Two of these pins bring 15 V and 1.2 A through the rear wall of a watertight robot that lives in chlorinated spa water. That makes 40,000 a year.

Measured from the outer face of the wall:
- The wall is 4.4 thick, with a drilled hole of 3.2.
- Round the hole is a gland 4.5 across and 1.4 deep for an O-ring 3 × 1, to be squeezed about a quarter.
- The pin is potted from inside, and a lead is joined to its inner end.
- The two pins stand 7 apart; between their bare metal at least 1.2 must remain in damp and dirt, tolerances included.
- A shroud 10 high, open below, arches over both. The charger's plug needs at least 6 of bare pin, which must not stand out of the shroud.
- The pin must enter its O-ring without cutting it.

It is a plain turned shape, but 40,000 a year of it suit cold heading, which wastes no metal: both ends are extruded and the collar is upset between them. 316 stands up to chlorine.

The pin is 3 across, so the ring has (4.5 - 3)/2 = 0.75 of room for its 1 mm, 25 per cent of squeeze. The collar must cover the gland and yet stay away from its neighbour. At 5.4 it bears on 0.45 all round and leaves 7 - 5.4 = 1.6 between the poles. It is 1.4 thick.

Outside, the pin ends 8 from the wall, 2 inside the shroud, with 6.6 bare above the collar and a rounded tip for the plug. Inside it goes 9 deep, so 4.6 stand out of the wall for the lead. That end has a slim point, 0.6 by 1.2, which opens the O-ring gently.

The part in build123d (millimetres):

```python
"""Charge contact."""

import math
from functools import cache
from build123d import *

CONTACT_D = 3
CONTACT_COLLAR_D = 5.4  # a charging contact's collar shuts its gland and stands well clear of the other pole
PIN_LEAD = 0.6  # the point leads the pin through its O-ring and into its hole
PIN_SHANK = [(0, -9), (CONTACT_D / 2 - PIN_LEAD, -9), (CONTACT_D / 2, -9 + 2 * PIN_LEAD), (CONTACT_D / 2, 0)]
CONTACT_PROFILE = PIN_SHANK + [(CONTACT_COLLAR_D / 2, 0), (CONTACT_COLLAR_D / 2, 1.4, 0.3), (CONTACT_D / 2, 1.4), (CONTACT_D / 2, 8, 1), (0, 8)]


def outline(corners, inset=0.0):
    """A face bounded by lines and arcs through the corners, moved inward by inset."""
    corners = [(*c, 0, 0)[:4] for c in corners]
    points = [complex(*c[:2]) for c in corners]
    pairs = list(zip(points, points[1:] + points[:1]))
    way = math.copysign(1, sum((a.conjugate() * b).imag for a, b in pairs))

    def depth(k, p):
        """How far p lies inside side k, and the way inward."""
        (a, b), bulge = pairs[k], corners[k][3]
        inward = (b - a) / abs(b - a) * 1j * way
        if not bulge:
            return ((p - a) * inward.conjugate()).real, inward
        radius = (abs(b - a) ** 2 / 4 + bulge**2) / (2 * bulge)
        spoke, sign = (a + b) / 2 + inward * (radius - bulge) - p, math.copysign(1, radius)
        return radius - sign * abs(spoke), sign * spoke / abs(spoke)

    bends = []
    for k, p in enumerate(points):
        turn = way * math.copysign(1, (depth(k - 1, p)[1].conjugate() * depth(k, p)[1]).imag)
        radius = turn * max(corners[k][2] - turn * inset, 0.25) if corners[k][2] else 0
        for _ in range(20):
            (d1, n1), (d2, n2) = depth(k - 1, p), depth(k, p)
            p += 1j * ((inset + radius - d2) * n1 - (inset + radius - d1) * n2) / (n1.conjugate() * n2).imag
        bends.append([p - radius * n / abs(n) for n in (n1, n1 + n2, n2)])
    edges, xy = [], lambda *ps: [(p.real, p.imag) for p in ps]
    for k, bend in enumerate(bends):
        a, b = bend[2], bends[(k + 1) % len(bends)][0]
        deep, inward = depth(k, (a + b) / 2)
        if corners[k][2]:
            edges.append(Edge.make_three_point_arc(*xy(*bend)))
        edges.append(Edge.make_three_point_arc(*xy(a, (a + b) / 2 + (inset - deep) * inward, b)) if corners[k][3] else Edge.make_line(*xy(a, b)))
    return Face(Wire(edges))


@cache
def make_charge_contact():
    with BuildPart() as contact:
        with BuildSketch(Plane.XZ):
            add(outline(CONTACT_PROFILE))
        revolve(axis=Axis.Z)
    return contact.part


result = make_charge_contact()
```
